A self-driving vehicle charges through two contact faces in its nose, which meet a dock's sprung contacts and carry 20 A at 24 V. Each sits on a plastic seat 26 mm wide and 24 mm high; take the seat's face and centre as datum. A brass sleeve, 8 mm outside and 5.3 mm bore, ends flush with the seat, and an M5 screw comes through it from behind and reaches 7 mm past the datum. The supply wire is on that screw's head. The bumper skin has a window 34 mm wide and 32 mm high with 3.5 mm corners, and its outer surface lies 5 mm in front of the datum; the contact face must stand proud of it. The second contact's axis is 47 mm higher. The halls are dry but dusty, and 60 pieces are needed a year.

The pad has to carry current from its face to the sleeve behind it, so it is one solid piece of brass, milled and nickel-plated against tarnish. At 32 × 30 mm it leaves 1 mm all round in the window and overlaps the plastic seat by 3 mm on every side. Its 3 mm corners follow the window's. Two pads 47 mm apart keep 17 mm of air between them.

The thickness is 8 mm. That puts the face 3 mm proud of the skin, so the dock touches metal first, and the screw's end stays 1 mm below the face. The single M5 thread goes right through, which is easy to tap and gives the screw 7 mm of hold. It pulls the pad onto the brass sleeve, so the joint doesn't depend on plastic that creeps.

The model, in CadQuery:

```python
"""Charging pad."""

import cadquery as cq

PAD_T = 8

result = (
    cq.Workplane("XY")
    .rect(32, 30)
    .extrude(PAD_T)
    .edges("|Z")
    .fillet(3)
    .faces(">Z")
    .workplane(origin=(0, 0, PAD_T))
    .hole(5)
)
```
